A technician grips this handle to release a fibre-optic module and draw it from a switch, with up to 30 N and with cords plugged in. It joins two steel ears, 0.5 mm thick, centred 8.25 mm either side of the centreline, reaching 6.6 mm forward of the module's front face and from 2.4 to 7.2 mm above its underside; each is pierced by two 1.3 mm holes, 4.4 mm forward, at heights of 3.8 and 5.8. Between 1.5 and 0.4 mm forward the steel steps outward at 30°, to be centred 8.9 mm from the centreline. Between the ears it must pass a dust cap 13.8 mm wide, and the cords leave at a height of 6.55. Neighbouring modules and the cabinet door limit it to 21 mm wide, 13 mm high and 60 mm forward. It works indoors at up to 70 °C, and 50,000 are needed a year.

A handle among cords should give when it is pushed aside, so it is flexible TPU, coloured red to be found quickly. It is injection moulded straight over the ears. Plastic fills their four holes; 30 N shears those plugs on two faces each at 30 / (8 x 1.33) = 2.8 MPa.

Two rails, 2.2 x 2.6 mm, run forward 14.2 mm apart, which leaves 0.2 mm on each side of the dust cap. They carry the pull at about 3 MPa. Taller cheeks at the rear enclose the ears.

The grip joins the rails between 41 and 51 mm in front of the module. Its top lies at a height of about 3.7 mm, so the cords pass above it. A shallow hollow with a raised oval gives the finger a hold. The sides have 1.5° of draft, and the rails rise in a 1.9 mm wave along their length.

CAD program (CadQuery, mm):

```python
"""Pull tab."""

from math import radians, tan
import cadquery as cq

SHEET = 0.5
BEND_R = 0.5
ARM_Y = 8.9  # the middle of the steel sheet behind the ear's outward step
EAR_HIGH = 7.2
EAR_Y, EAR_LOW, EAR_END, JOG_X, JOG_ANGLE = 8.25, 2.4, -6.6, -0.4, 30
EAR_HOLE, EAR_HOLES = 1.3, [(-4.4, 3.8), (-4.4, 5.8)]
TAB_FRONT, TAB_REAR, TAB_W, TAB_CORNER, TAB_EDGE, TAB_DRAFT = -51, -0.7, 18.6, 5, 0.5, 1.5
RAIL_W, RAIL_T, RAIL_Z = 2.2, 2.6, 1.1
WAVE_X, WAVE_HALF, WAVE_RISE = -31.8, 13.2, 1.9
CHEEK_X, CHEEK_TOP = -8.2, 9.3
GRIP_END, GRIP_RIM, GRIP_T, OVAL_X, OVAL_L, OVAL_W = -41, 2.4, 1.9, -45.6, 10.6, 3.6

BEND_TOP = BEND_R + SHEET


def front_rounded(x0, x1, width, radius):
    """A rectangle from x0 to x1 with its two corners at x0 rounded."""
    return cq.Sketch().push([((x0 + x1) / 2, 0)]).rect(x1 - x0, width).reset().vertices("<X").fillet(radius)


def make_ear():
    """The steel ear that sits in the tab's cheek, with its outward step at the rear."""
    jog = JOG_X - (ARM_Y - EAR_Y) / tan(radians(JOG_ANGLE))
    half = SHEET / 2
    miter = half * tan(radians(JOG_ANGLE / 2))
    middle = (EAR_LOW + EAR_HIGH) / 2
    ear = (
        cq.Workplane("XY", origin=(0, 0, EAR_LOW))
        .polyline([
            (EAR_END, EAR_Y - half), (jog + miter, EAR_Y - half), (JOG_X + miter, ARM_Y - half),
            (JOG_X - miter, ARM_Y + half), (jog - miter, EAR_Y + half), (EAR_END, EAR_Y + half),
        ])
        .close()
        .extrude(EAR_HIGH - EAR_LOW)
    )
    ear = ear.edges("|Z").edges(cq.selectors.NearestToPointSelector((jog - miter, EAR_Y + half, middle))).fillet(BEND_R)
    ear = ear.edges("|Z").edges(cq.selectors.NearestToPointSelector((jog + miter, EAR_Y - half, middle))).fillet(BEND_TOP)
    ear = ear.faces("<X").edges("|Y").fillet(0.8)
    holes = cq.Workplane("XZ").pushPoints(EAR_HOLES).circle(EAR_HOLE / 2).extrude(-TAB_W)
    return ear.cut(holes)


def tab_side():
    """The tab seen from the side: waved rails that end in tall cheeks."""
    rail_top, front, rear = RAIL_Z + RAIL_T, WAVE_X - WAVE_HALF, WAVE_X + WAVE_HALF
    rise, fall = WAVE_X - WAVE_HALF / 2, WAVE_X + WAVE_HALF / 2
    side = (
        cq.Workplane("XZ")
        .moveTo(TAB_FRONT - 1, RAIL_Z)
        .lineTo(front, RAIL_Z)
        .tangentArcPoint((rise, RAIL_Z + WAVE_RISE / 2), relative=False)
        .tangentArcPoint((fall, RAIL_Z + WAVE_RISE / 2), relative=False)
        .tangentArcPoint((rear, RAIL_Z), relative=False)
        .lineTo(TAB_REAR - 1.2, RAIL_Z)
        .lineTo(TAB_REAR, RAIL_Z + 0.8)
        .lineTo(TAB_REAR - 0.1, CHEEK_TOP - 1.4)
        .lineTo(TAB_REAR - 1.2, CHEEK_TOP)
        .lineTo(CHEEK_X + 3, CHEEK_TOP)
        .lineTo(CHEEK_X + 0.1, CHEEK_TOP - 1)
        .lineTo(CHEEK_X, rail_top)
        .lineTo(rear, rail_top)
        .tangentArcPoint((fall, rail_top + WAVE_RISE / 2), relative=False)
        .tangentArcPoint((rise, rail_top + WAVE_RISE / 2), relative=False)
        .tangentArcPoint((front, rail_top), relative=False)
        .lineTo(TAB_FRONT - 1, rail_top)
        .close()
        .extrude(TAB_W, both=True)
    )
    return side.edges("|Y").filter(lambda e: e.Center().x > CHEEK_X - 0.1).fillet(0.9)


def tab_body():
    inner = TAB_W / 2 - RAIL_W
    base = cq.Workplane("XY", origin=(0, 0, RAIL_Z))
    opening = base.placeSketch(front_rounded(GRIP_END, 2, 2 * inner, 1)).extrude(CHEEK_TOP, taper=-TAB_DRAFT)
    tab = (
        base.placeSketch(front_rounded(TAB_FRONT, 1, TAB_W, TAB_CORNER))
        .extrude(CHEEK_TOP, taper=TAB_DRAFT)
        .cut(opening)
        .intersect(tab_side())
    )
    # the rounding runs on along the tangent edges, all around the walls
    tab = tab.edges("|X").fillet(TAB_EDGE)
    hollow = (  # the finger's hollow
        cq.Workplane("XY", origin=(0, 0, RAIL_Z + GRIP_T))
        .placeSketch(front_rounded(TAB_FRONT + GRIP_RIM, GRIP_END + 2, 2 * inner, TAB_CORNER - GRIP_RIM))
        .extrude(RAIL_T)
    )
    oval = (
        cq.Workplane("XY", origin=(OVAL_X, 0, RAIL_Z + GRIP_T))
        .slot2D(OVAL_L, OVAL_W, 90)
        .slot2D(OVAL_L - 1.2, OVAL_W - 1.2, 90)
        .extrude(0.2)
    )
    return tab.cut(hollow).union(oval)


ear = make_ear()
result = tab_body().cut(ear).cut(ear.mirror("XZ"))
```
